- Job: closes one end of a slide on a bench and gives the crane a lifting point.
- Datum: the slide's screw axis, in the base's end face.
- Base and cover behind it: 190 mm wide, from 49 mm below the axis to 51 mm above, with 4 mm corner radii. Nothing may stand below the base, which lies on a plate.
- Block behind it: four M4 threads, 9 mm deep, at 23 mm to each side and 20 mm above and below the axis.
- Lifting eye: M8 swivel eye with a 13 mm shank, 25 mm above the axis. The block has a 9 mm relief there, 3 mm deep, for the shank's tip.
- Load: 300 N upward, up to 25 mm outside the cap.
- Seen by the user; dry hall.
- 400 a year.

The lifting eye sets the thickness. A 13 mm shank with 3 mm of relief behind it needs more than 10 mm of cap. At 12 mm the whole thickness is thread, and the tip enters the relief by 1 mm.

The pull of 300 N acts 37 mm from the joint and makes 11 N m. The cap pivots on its top edge, so each lower M4 screw takes only about 70 N. The screw heads are sunk 7 mm deep with 5 mm of metal under them, so they lie below the face.

The outline is 190 × 99 mm with the base's 4 mm corners, and the joint is drawn flush at the top and sides. Underneath, the cap stops 1 mm short of the base, at 48 mm below the axis. The M4 screws have 0.25 mm of play each way in their 4.5 mm holes, so a flush cap could sit that far below the base, plus its paint, and hold the base off its plate. The outer face is crowned to a radius of 1,300 mm and falls about 3.5 mm toward each side.

I mill it from 6061-T6 plate. At 400 a year a flat piece with five holes doesn't earn a die. It is painted white.

The part in CadQuery (millimetres):

```python
"""X end cap."""

import cadquery as cq

CLEARANCE = {3: 3.4, 4: 4.5, 5: 5.5, 6: 6.6, 8: 9.0}
COUNTERBORE = {3: 6.1, 4: 8.1, 5: 9.5, 6: 11.0, 8: 14.0}
WIDTH, HEIGHT, FLOOR = 190, 100, 17
SCREW_ABOVE_FLOOR = 32
LIFT_Z, LIFT_SCREW = 25, 8  # each end cap is tapped for a swivel lifting eye with the M8 x 13 shank of DIN 580
CAP_T, CAP_CROWN, CAP_GRIP, EDGE_R = 12, 3.5, 5, 4
CAP_RISE = 1  # from the base's underside to the cap's lower edge, so that neither screw play nor paint brings the cap below the base
AXIS = FLOOR + SCREW_ABOVE_FLOOR
CAP_SCREWS = (23, 20)

crown_radius = round(WIDTH ** 2 / 8 / CAP_CROWN, -2)

crown = (
    cq.Workplane("XY")
    .center(crown_radius - CAP_T, 0)
    .circle(crown_radius)
    .extrude(HEIGHT, both=True)
)

result = (
    cq.Workplane("YZ")
    .center(0, (CAP_RISE + HEIGHT) / 2 - AXIS)
    .rect(WIDTH, HEIGHT - CAP_RISE)
    .extrude(-CAP_T)
    .edges("|X")
    .fillet(EDGE_R)
    .intersect(crown)
    .copyWorkplane(cq.Workplane("ZY", origin=(-CAP_T, 0, 0)))
    .rarray(2 * CAP_SCREWS[1], 2 * CAP_SCREWS[0], 2, 2)
    .cboreHole(CLEARANCE[4], COUNTERBORE[4], CAP_T - CAP_GRIP)
    .copyWorkplane(cq.Workplane("YZ", origin=(0, 0, LIFT_Z)))
    .hole(LIFT_SCREW)
)
```
